- Fills the room between a transformer limb's flat face and the paper cylinder that carries the low-voltage coil, so that the coil is backed by the core.
- Datum: the limb's axis. The face is 145 mm from it and 110 mm wide; the cylinder's inside radius is 158 mm. Stacked steel and wound paper both vary a little from these figures.
- Outside the cylinder, a duct strip 12 mm wide runs up the middle of this face and passes on the coil's push.
- The cylinder is 646 mm high and stands 10 mm past the coil at each end.
- In a short circuit the coil is squeezed inward, with an estimated 30 MPa of hoop stress.
- It goes in from above, once the coil is over the limb and before the upper yoke is laid.
- Oil bath, -25 to 90 °C; oil should still pass beside it.
- 900 a year: two on each of three limbs.

Because each limb and cylinder comes out slightly different, this part must be easy to trim. Dried beech can be planed to fit at the limb and driven in. 

The wedge is 40 mm wide. That puts 14 mm of wood on each side of the 12 mm duct strip and leaves 35 mm of the face open to oil on either hand. A wedge over the whole face would gain little, since the room is only 3 mm deep at its edges.

Its back is flat on the steel. The front follows the cylinder in three flats, and the middle one is 12 mm wide, right behind the duct strip. The thickness is 14.9 mm there and 13.7 mm at the sides.

That is 2 mm more than the nominal room, which is 12.9 mm deep in the middle and 11.7 mm at the sides. Planing can only thin the wedge: without the spare wood, it would sit loose where the room comes out larger, and not back the coil. The spare is on the back, which is planed to fit at the limb.

A square end could catch the paper as the wedge is driven in. The front of its lower end therefore has a flat bevel over the last 10 mm, which lie below the coil. It is 3 mm deep in the middle and 1.8 mm at the sides, where the front lies 1.2 mm further back; a bevel of 2 mm would take only 0.8 mm off the corners there.

At 646 mm it is as long as the cylinder, so the coil has support over its full height. It is sawn from planed strip, bevelled at its lower end and glued to the cylinder.

CAD program (CadQuery, mm):

```python
"""Face wedge."""

from math import sqrt
import cadquery as cq

PACKETS = [(300, 78), (280, 132), (250, 182), (215, 224), (170, 260), (110, 290)]  # strip width, stack over it: a 310 circle
CORE_STACK = PACKETS[-1][1]
DISCS, DISC_H, DISC_DUCT, TAP_BREAK = 14, 18, 4, 18  # double discs in each half of an HV coil; the tap switch bridges the break between the halves
DISC_PITCH = DISC_H + DISC_DUCT
HALF_H = DISCS * DISC_PITCH - DISC_DUCT
COIL_H = 2 * HALF_H + TAP_BREAK
FORMER_OVER = 10
FORMER_H = COIL_H + 2 * FORMER_OVER
FORMER_R = 158
STICK_W = 12
WEDGE_W = 40
SPARE = 2  # wood on the back, beyond the nominal room; it is planed to fit at the limb
LEAD_IN = 3  # depth of the bevel on the lower end's front, which lies below the coil


def on_former(across):
    return sqrt(FORMER_R**2 - across**2), across


def flat_wedge_outline(base):
    """From a flat back, so far from the limb's axis, to the core cylinder."""
    return [(base, WEDGE_W / 2), (base, -WEDGE_W / 2), *[on_former(y / 2) for y in (-WEDGE_W, -STICK_W, STICK_W, WEDGE_W)]]


front = on_former(STICK_W / 2)[0]
wedge = cq.Workplane("XY").polyline(flat_wedge_outline(CORE_STACK / 2 - SPARE)).close().extrude(FORMER_H)
bevel = cq.Workplane("XZ").polyline([(front - LEAD_IN, 0), (front, 0), (front, FORMER_OVER)]).close().extrude(WEDGE_W, both=True)
result = wedge.cut(bevel)
```
